A 48 kg walking robot sometimes falls flat on its back. Two of these parts, one on each side of its stop button, must meet the floor first.

Heights are from the lower fixing point, depths from the outer face of the trunk's 3 mm back plate.
- The trunk can take the blow at two points only: a brace behind the plate at height 0, tapped M5, and the edge of an 8 mm beam at height 112, tapped M4.
- The stop button reaches a depth of 54 mm and must stay clear of the floor.
- A printed guard, 27 mm deep, covers the plate and goes on afterwards. It leaves a slot 14 mm wide from height 8 up to its open top edge.
- Blow: ten times the robot's weight shared by two, 2.4 kN each, anywhere on the part's back.
- No repair after a fall.
- 20 a year.

The blow has to get from a depth of more than 54 mm to two points 112 mm apart, through a narrow slot. A bow does that: two legs and a flat back.

It is milled from 10 mm thick 6061, which leaves 2 mm a side in the slot. At 20 a year a milled outline needs no tooling.

The back stands 61 mm off the plate, 7 mm behind the button. Its bar is 12 mm deep. With the whole 2.4 kN in the middle of a 65 mm span, the bending stress is 2,400 × 65 / 4 / 240 = 160 MPa, below the 275 MPa or so at which 6061-T6 yields. Corners of 20 mm radius lead into the legs, which lean by less than 25°, to keep their own bending low.

Each foot is 9 mm thick under its screw head. One screw, M5 below and M4 above, passes through foot and plate into the metal behind, so the thin plate is only clamped between.

The part in CadQuery (millimetres):

```python
"""Crash skid. A bow on each side of the stop button. In a backward fall the two land first, and take the blow into the braces and the shoulder beam.
Drawn in the trunk's own frame, with y backward and z up: height 0 lies at z = 516, depth 0 at y = 57."""

from math import acos, atan2, cos, degrees, hypot, radians, sin
import cadquery as cq

CLEARANCE = {3: 3.4, 4: 4.5, 5: 5.5, 6: 6.6, 10: 11}
PLATE = 8


def at_x(x):
    """Sketch plane with y across and z up."""
    return cq.Workplane("YZ", origin=(x, 0, 0))


def belt(plane, wheels):
    """The outline that a belt takes, counter-clockwise, round circles (u, v, radius); a negative radius is a hollow, zero a corner."""
    pairs = list(zip(wheels, wheels[1:] + wheels[:1]))
    normals = [degrees(atan2(b[1] - a[1], b[0] - a[0]) - acos((a[2] - b[2]) / hypot(b[0] - a[0], b[1] - a[1]))) for a, b in pairs]

    def rim(wheel, angle):
        u, v, radius = wheel
        return u + radius * cos(radians(angle)), v + radius * sin(radians(angle))

    wire = plane.moveTo(*rim(wheels[0], normals[-1]))
    for (a, b), before, after in zip(pairs, normals[-1:] + normals, normals):
        turn = (after - before) % 360 if a[2] > 0 else -((before - after) % 360)
        if a[2]:
            wire = wire.threePointArc(rim(a, before + turn / 2), rim(a, after))
        wire = wire.lineTo(*rim(b, after))
    return wire.close()


TRUNK_Y, TRUNK_PLATE = 54, 3
BEAM_Z = 624
BRACE_X = 70
BRACE_NODES = range(336, 607, 90)
SKID_X, SKID_ZS = BRACE_X + PLATE / 2, (BRACE_NODES[2], BEAM_Z + PLATE / 2)  # each skid stands on a node of the brace and on the shoulder beam
SKID = 10
SKID_BAR = 12
SKID_FOOT = 9
SKID_Y = 118
TRUNK_FRONT = -TRUNK_Y - TRUNK_PLATE
SKID_SCREWS = list(zip((5, 4), SKID_ZS))  # into the braces, into the beam

(low, high), sole, top = SKID_ZS, -TRUNK_FRONT, SKID_FOOT - TRUNK_FRONT
ends, bends, radius = (low - 7, high + 4.5), (low + 42, high - 32), 20
back = [(SKID_Y - radius, z, radius) for z in bends]
outline = [(sole, ends[0], 0), (top, ends[0], 0), (top + 4, low + 6, -4), *back, (top + 4, high - 4.5, -4), (top, ends[1], 0), (sole, ends[1], 0)]
arch = [(sole - 12, low + 14, 4), *[(y, z, r - SKID_BAR) for y, z, r in back], (sole - 12, high - 21, 4)]

skid = belt(at_x(SKID_X - SKID / 2), outline).extrude(SKID)
skid = skid.cut(belt(at_x(SKID_X - SKID / 2), arch).extrude(SKID))
for d, z in SKID_SCREWS:
    skid = skid.cut(
        cq.Workplane("XZ", origin=(SKID_X, top + 1, z))
        .circle(CLEARANCE[d] / 2)
        .extrude(SKID_FOOT + TRUNK_PLATE + 1)
    )

result = skid
```
